- Job: closes the rear of a servo motor over its encoder, to IP67, and carries the encoder's socket
- Datum: the flat rear face of the metal housing, a 60 mm square with relieved corners that its draft brings down to 58.9 mm here
- Inside: a circuit board 46 mm across, up to 11.5 mm from the datum; a plug and its wire loop up to 18.5 mm
- Fixing: four M2.5 screws into the housing, on a 63 mm circle, 58° anticlockwise from the centre lines as seen from the rear
- Four M3 cap heads, 5.5 mm across and 3 mm high, stand on the datum on the same circle at 32°, counted the same way
- Seal: 1 mm rubber sheet, to be squeezed by a fifth
- Socket: faces left as seen from the rear, centred 12.3 mm behind the datum and 16.7 mm below the axis; body a cross of 8.7 × 10.1 and 3.1 × 17.1 mm (along × up), 3 mm deep, bonded in; four M2 × 4 inserts, 3 mm across, at ±4.1 mm along and ±7.7 mm up
- Lid screw: a 2.2 × 4.5 mm tapping screw into the rear, 29.4 mm from the axis toward the socket's side and 0.8 mm below it
- Up to 95 °C
- 30,000 a year

A closed box with a socket tower, lugs and notches suits one moulding, and glass-filled PBT bears 95 °C. Walls are 2 mm.

Four feet at the screws stand 0.8 mm proud of the rim and meet the housing. They set the gasket's squeeze, however hard the screws are driven. The lugs under the screw heads are 4.5 mm thick, with reliefs behind them for the driver.

Notches leave the M3 heads outside the sealed room. Three of them are 5.8 mm high and open outward, and their walls lean 3° because the mould's halves shut on each other there. The corners that stand into the room have a 5.5 mm radius, which lets the 46 mm board pass.

The tower rises to 39.5 mm from the axis. One slide forms its socket seat, the insert holes, the way for the leads and the fourth notch. A small pilot hole for a tapping screw opens at the rear.

The insert holes are 2.7 mm across. In holes of 3 mm, as wide as the inserts themselves, the knurls would find no plastic to grip; now they have 0.15 mm all round, and the inserts are set with heat.

The model, in build123d:

```python
"""Encoder cover.

z = 0 is the housing's rear face and z runs to the rear; y is up, and the socket is on the -x side.
A name that ends in _AT is counted from the motor's mounting face, 112.5 in front of z = 0.
"""

from math import radians, tan
from build123d import *

HALF = 30                                       # half of the motor's square section
LOBE, EDGE_R, ROOT_R = 20, 2.5, 6               # the corners are relieved for the mounting bolts
COVER_AT = 112.5
END_AT = 135.5
COVER_L = END_AT - COVER_AT
TIE_R, TIE_TURN = 31.5, 32                      # tie screws stand in every other lobe, cover screws in the rest
COVER_TURN = 90 - TIE_TURN
CLEAR = {2: 2.2, 2.5: 2.7, 3: 3.4}
COVER_INSET, COVER_DRAFT, COVER_WALL, COVER_EDGE_R, COVER_RIDGE_R = 0.6, 1, 2, 0.8, 1.2
GASKET_GAP = 0.8
FOOT_D = 5.2
LUG_H, RELIEF_SIDE, RELIEF_FLOOR, RELIEF_R = 4.5, 11.7, 21.6, 4
NOTCH_H, NOTCH_SIDE, NOTCH_FLOOR, NOTCH_ROOT = 5.8, 12.6, 22.6, 2.5
NOTCH_DRAFT = 3                                 # the mould's halves shut on each other along the notches' walls
TOWER_UP, TOWER_W, TOWER_TOP, TOWER_FROM, TOWER_TO, TOWER_BEVEL = -16.7, 21.2, 39.5, 3.5, 19.3, 2.3
ENCODER_SOCKET_AT, INSERTS, INSERT_HOLE, INSERT_L = 124.8, (4.1, 7.7), 2.7, 4     # the inserts are 3 across, and their knurls need plastic to grip
SEAT, SEAT_SLOT, SEAT_DEPTH, LEDGE = (9, 10.4), (3.4, 17.4), 3, 0.6
STEP_TOP, STEP_UP, STEP_DOWN, STEP_FROM = 31.7, 3, -16, 6
LID_SCREW, LID_SEAT, LID_PILOT = (-29.4, -0.8), 4.3, (1.8, 5.5)


def side(height, along=0, up=0):
    """A plane on the sockets' side of a piece: x runs to the rear, y up, z outward."""
    return Plane((-height, up, along), x_dir=(0, 0, 1), z_dir=(-1, 0, 0))


def drafted(sketch, amount, angle):
    """An extrusion whose sides lean in by the draft angle."""
    with BuildPart() as body:
        for face in sketch.faces():
            way = face.normal_at() * (1 if amount > 0 else -1)
            with BuildPart() as prism:
                extrude(face, amount=amount)
                draft([f for f in prism.faces() if abs(f.normal_at().dot(way)) < 0.1], Plane(face.center(), z_dir=way), angle)
    return body.part


def body_outline(inset=0, z=0):
    """The square with relieved corners that runs the length of the motor."""
    half, lobe = HALF - inset, LOBE - inset
    with BuildSketch(Plane.XY.offset(z)) as outline:
        Rectangle(2 * half, 2 * lobe)
        Rectangle(2 * lobe, 2 * half)
        fillet(outline.vertices().group_by(SortBy.DISTANCE)[0], ROOT_R + inset)
        fillet(outline.vertices().group_by(SortBy.DISTANCE)[-1], EDGE_R - inset)
    return outline.sketch


def lobe_corner(flank, floor, radius, z, turns, mirrored=False, width=14):
    """What lies beyond a rounded corner in one lobe of each quarter turn."""
    with BuildSketch(Plane.XY.offset(z)) as corners:
        for turn in turns:
            with Locations(Rot(0, 0, turn)):
                with Locations((flank, floor) if mirrored else (floor, flank)):
                    RectangleRounded(width, 14, radius, align=Align.MIN)
    return corners.sketch


def socket_seat(inset=0):
    """Cross-shaped seat of the encoder socket, between the four inserts."""
    with BuildSketch() as seat:
        RectangleRounded(SEAT[0] - 2 * inset, SEAT[1] - 2 * inset, 0.8)
        RectangleRounded(SEAT_SLOT[0] - 2 * inset, SEAT_SLOT[1] - 2 * inset, 0.8)
    return seat.sketch


QUARTERS, TOWER_QUARTER = (0, 90, 180, 270), 180
TOWER_FACE = side(TOWER_TOP, ENCODER_SOCKET_AT - COVER_AT, TOWER_UP)
TOWER_INSERTS = [(a * INSERTS[0], b * INSERTS[1]) for a in (1, -1) for b in (1, -1)]
TOWER_ROOT, TOWER_DRAFT, TOWER_CORED = LOBE - COVER_INSET - 1, 0.75, 17.5


def screw_reliefs(turns, width=14):
    """Room behind the lugs for the cover's screws and their driver."""
    grown = (COVER_L - LUG_H) * tan(radians(COVER_DRAFT))
    return drafted(lobe_corner(RELIEF_SIDE - grown, RELIEF_FLOOR - grown, RELIEF_R, COVER_L, turns, True, width), LUG_H - COVER_L, COVER_DRAFT)


def tower_relief():
    return screw_reliefs([TOWER_QUARTER], 2 * RELIEF_R + 0.7)


def cover_outside():
    """The cover's solid form: drafted body, screw reliefs, socket tower and the step beside it."""
    with BuildPart() as outside:
        extrude(body_outline(COVER_INSET, GASKET_GAP), amount=COVER_L - GASKET_GAP, taper=COVER_DRAFT)
        add(screw_reliefs(QUARTERS), mode=Mode.SUBTRACT)
        ridges = [e for e in outside.edges(Select.NEW) if e.length > COVER_L - LUG_H - 1]
        fillet(ridges, COVER_RIDGE_R)
        fillet(outside.edges().group_by(Axis.Z)[-1], COVER_EDGE_R)
        with BuildSketch(side(TOWER_ROOT, (TOWER_FROM + TOWER_TO) / 2, TOWER_UP)):
            RectangleRounded(TOWER_TO - TOWER_FROM, TOWER_W, 1)
        extrude(amount=TOWER_TOP - TOWER_ROOT, taper=TOWER_DRAFT)
        add(tower_relief(), mode=Mode.SUBTRACT)
        with BuildSketch(Plane.XZ):
            Polygon((-TOWER_TOP + TOWER_BEVEL * 1.4, TOWER_FROM), (-TOWER_TOP, TOWER_FROM + TOWER_BEVEL), (-TOWER_TOP, TOWER_FROM), align=None)
        extrude(amount=HALF, mode=Mode.SUBTRACT)
        with BuildSketch(side(HALF - 2, (STEP_FROM + COVER_L - 0.2) / 2, (STEP_UP + STEP_DOWN) / 2)):
            RectangleRounded(COVER_L - 0.2 - STEP_FROM, STEP_UP - STEP_DOWN, 0.8)
        extrude(amount=STEP_TOP - HALF + 2, taper=2)
        with BuildSketch(Plane.XY.offset(COVER_L - 1)):
            with Locations(LID_SCREW):
                Circle(LID_SEAT / 2)
        extrude(amount=1)
    return outside.part


def cover_hollow():
    """What is cored from the rear: the lobe behind the tower, and the lid screw's hole."""
    with BuildPart() as cores:
        with BuildSketch(Plane.XY.offset(COVER_L), mode=Mode.PRIVATE) as hollow:
            with Locations((-24.8, -14.2)):
                RectangleRounded(6.4, 5.6, 1.5)
        add(drafted(hollow.sketch, -4.5, 2))
        with BuildSketch(Plane.XY.offset(COVER_L)):
            with Locations(LID_SCREW):
                Circle(LID_PILOT[0] / 2)
        extrude(amount=-LID_PILOT[1], taper=0.5)
    return cores.part


def cover_core():
    """What the mould's core takes out from the front: the room, the notches for the tie screws' heads, and the screw holes."""
    arm, waist, square = HALF - COVER_INSET - COVER_WALL, RELIEF_SIDE - COVER_WALL, RELIEF_FLOOR - COVER_WALL
    plain = [q for q in QUARTERS if q != TOWER_QUARTER]
    with BuildPart() as core:
        with BuildSketch() as room:
            Rectangle(2 * arm, 2 * waist)
            Rectangle(2 * waist, 2 * arm)
            Rectangle(2 * square, 2 * square)
            fillet(room.vertices().group_by(SortBy.DISTANCE)[0], RELIEF_R + 1.5)
            fillet([v for group in room.vertices().group_by(SortBy.DISTANCE)[-2:] for v in group], 1.5)
        extrude(amount=COVER_L - COVER_WALL, taper=COVER_DRAFT)
        fillet(core.edges().group_by(Axis.Z)[-1], 0.8)
        extrude(lobe_corner(NOTCH_SIDE, NOTCH_FLOOR, NOTCH_ROOT, 0, plain), amount=NOTCH_H, taper=NOTCH_DRAFT)
        with BuildSketch(Plane.XY.offset(NOTCH_H), mode=Mode.PRIVATE) as hollows:    # the lobes behind the notches are cored out
            with Locations(*[Rot(0, 0, q) * Pos(NOTCH_FLOOR + 0.4, NOTCH_SIDE + 1) for q in plain]):
                RectangleRounded(4.6, 4.2, 1.2, align=Align.MIN)
        add(drafted(hollows.sketch, COVER_L - COVER_WALL - NOTCH_H, COVER_DRAFT))
        with BuildSketch():
            with PolarLocations(TIE_R, 4, COVER_TURN):
                Circle(CLEAR[2.5] / 2 + 0.1)
        extrude(amount=LUG_H, taper=COVER_DRAFT)
    return core.part


def cover_slide():
    """What the slide takes out of the tower: the socket's seat, the way for its leads, the inserts' holes, and the notch in front of it."""
    lean = (TOWER_TOP - TOWER_ROOT) * tan(radians(TOWER_DRAFT))
    with BuildPart() as slide:
        with BuildSketch(side(TOWER_TOP, TOWER_FROM + lean, 0.3 - NOTCH_SIDE), mode=Mode.PRIVATE) as notch:
            RectangleRounded(6, 15, 0.5, align=Align.MAX)
        add(drafted(notch.sketch, NOTCH_FLOOR - TOWER_TOP, TOWER_DRAFT))
        add(drafted(TOWER_FACE * socket_seat(), -SEAT_DEPTH, 0.5))
        add(drafted(TOWER_FACE * socket_seat(LEDGE), -TOWER_CORED, 0.75))
        with BuildSketch(TOWER_FACE):
            RectangleRounded(SEAT[0] - 2 * LEDGE, SEAT[1] - 2 * LEDGE, 0.8)
        extrude(amount=-20.4, taper=0.75)
        with BuildSketch(TOWER_FACE):
            with Locations(*TOWER_INSERTS):
                Circle(INSERT_HOLE / 2)
        extrude(amount=-INSERT_L)
        for x, y in TOWER_INSERTS:              # the lower pins also core out the tower's foot
            with BuildSketch(TOWER_FACE.offset(-INSERT_L)):
                with Locations((x, y)):
                    Circle(INSERT_HOLE / 2)
            extrude(amount=-4 if y > 0 else INSERT_L - TOWER_CORED, taper=0.75)
    return slide.part


with BuildPart() as cover:
    add(cover_outside())
    with BuildSketch(Plane.XY.offset(GASKET_GAP)):
        with PolarLocations(TIE_R, 4, COVER_TURN):
            Circle(FOOT_D / 2)
    extrude(amount=-GASKET_GAP, taper=3)
    add(cover_core(), mode=Mode.SUBTRACT)
    add(cover_slide(), mode=Mode.SUBTRACT)
    add(cover_hollow(), mode=Mode.SUBTRACT)

result = cover.part
```
